A training drone's canopy fits over the rim of its body like a lid, and rain must not pass between them.
- Outline of the canopy's outside, from the body's centre in mm: corners at (±145, ±49), (±73, ±121) and (0, ±101), the last two pointing inward. Corners are rounded by 6.
- The body has a flat step all round, from 2.4 to 3.6 mm inside that outline. From the step's inner edge a lip rises 5 mm, leaning in to 3.7 mm.
- The canopy's inner face passes 2.0 mm inside the outline at the step, and leans in by 1.5 degrees going up. Its edge ends at least 1 mm below the step.
- The canopy is pushed straight down by hand, then screwed. It comes off for service and must not drag the seal away.
- Outdoors, 10 to 40 °C, dust and showers.
- 1,000 a year.

The gap between lip and canopy is only about 1.6 mm, and the canopy slides down past the seal. A flat gasket would have nothing to be pressed between, so this one seals sideways.

It is a closed ring 3.5 mm high that follows the ten-sided outline. The bore is 3.65 mm inside the outline, so it sits snugly on the lip. At the foot a land 0.5 mm high stands out to 1.7 mm, where the canopy squeezes it by 0.33 mm, about a sixth of its width. Above the land the outside slopes in to 2.7 mm. That ramp leads the canopy's edge on, and keeps the squeezed area small enough for a push by hand.

The squeeze alone wouldn't surely keep the ring on the body when the canopy is lifted off. Canopy and lip press on it equally, so either may take it along, and a bore only 0.05 mm tight at the lip's foot adds almost no grip. The ring is therefore glued down: a 0.5 mm bead of neutral-cure silicone adhesive goes all round on the step, against the lip, and the ring is pressed down into it. Over the step's 1.2 mm the bead spreads to a film of about 0.16 mm; a thicker one would ooze out into the canopy's way. Whatever still comes out is wiped off, and the adhesive cures before the canopy is first fitted. Step and ring are wiped with alcohol beforehand. Even if a hard pull of 200 N on the canopy fell on only a third of the ring's 880 mm, the film would bear 200 / (293 × 1.2) = 0.57 MPa, and such adhesive holds about 1 MPa on clean nylon and silicone.

Silicone stays springy over the temperature range. The ring is pressed in a shut mould. It is widest at its flat underside, so the mould parts there and the ring needs no undercut.

CAD program (CadQuery, mm):

```python
"""Canopy gasket."""

import cadquery as cq

NOSE, SHOULDER, WAIST, CORNER_R = (145, 49), (73, 121), 101, 6
PLAN = [(-NOSE[0], -NOSE[1]), (-SHOULDER[0], -SHOULDER[1]), (0, -WAIST), (SHOULDER[0], -SHOULDER[1]), (NOSE[0], -NOSE[1]),
        NOSE, SHOULDER, (0, WAIST), (-SHOULDER[0], SHOULDER[1]), (-NOSE[0], NOSE[1])]


def inset_points(points, inset):
    """The corners of an anticlockwise polygon, its sides moved inward."""
    moved = []
    for a, b, c in zip([points[-1], *points], points, [*points[1:], points[0]]):
        n, m = (cq.Vector(p[1] - q[1], q[0] - p[0], 0).normalized() for p, q in ((a, b), (b, c)))
        moved.append(cq.Vector(b[0], b[1], 0) + (n + m) * (inset / (1 + n.dot(m))))
    return moved


def plan(inset):
    """The hull's outline seen from above."""
    face = cq.Face.makeFromWires(cq.Wire.makePolygon(inset_points(PLAN, inset), close=True))
    face = face.fillet2D(max(CORNER_R - inset, 1.5), [v for v in face.Vertices() if abs(v.X) > 1])
    return face.fillet2D(CORNER_R + inset, [v for v in face.Vertices() if abs(v.X) < 1])


def hull(levels):
    wires = [plan(inset).outerWire().moved(cq.Location(cq.Vector(0, 0, z))) for z, inset in levels]
    return cq.Workplane(obj=cq.Solid.makeLoft(wires, True))


GASKET_H, GASKET_BORE = 3.5, 3.65
GASKET_OUTSIDE = [(0, 1.7), (0.5, 1.7), (GASKET_H, 2.7)]      # z, inset: a ramp leads the canopy's skirt onto a narrow land, which it squeezes a sixth


def make_canopy_gasket():
    """Glued down on the body's step, so that the canopy doesn't take it along."""
    bore = cq.Workplane("XY").add(plan(GASKET_BORE).outerWire()).toPending().extrude(GASKET_H, combine=False)
    return hull(GASKET_OUTSIDE).cut(bore)


result = make_canopy_gasket()
```
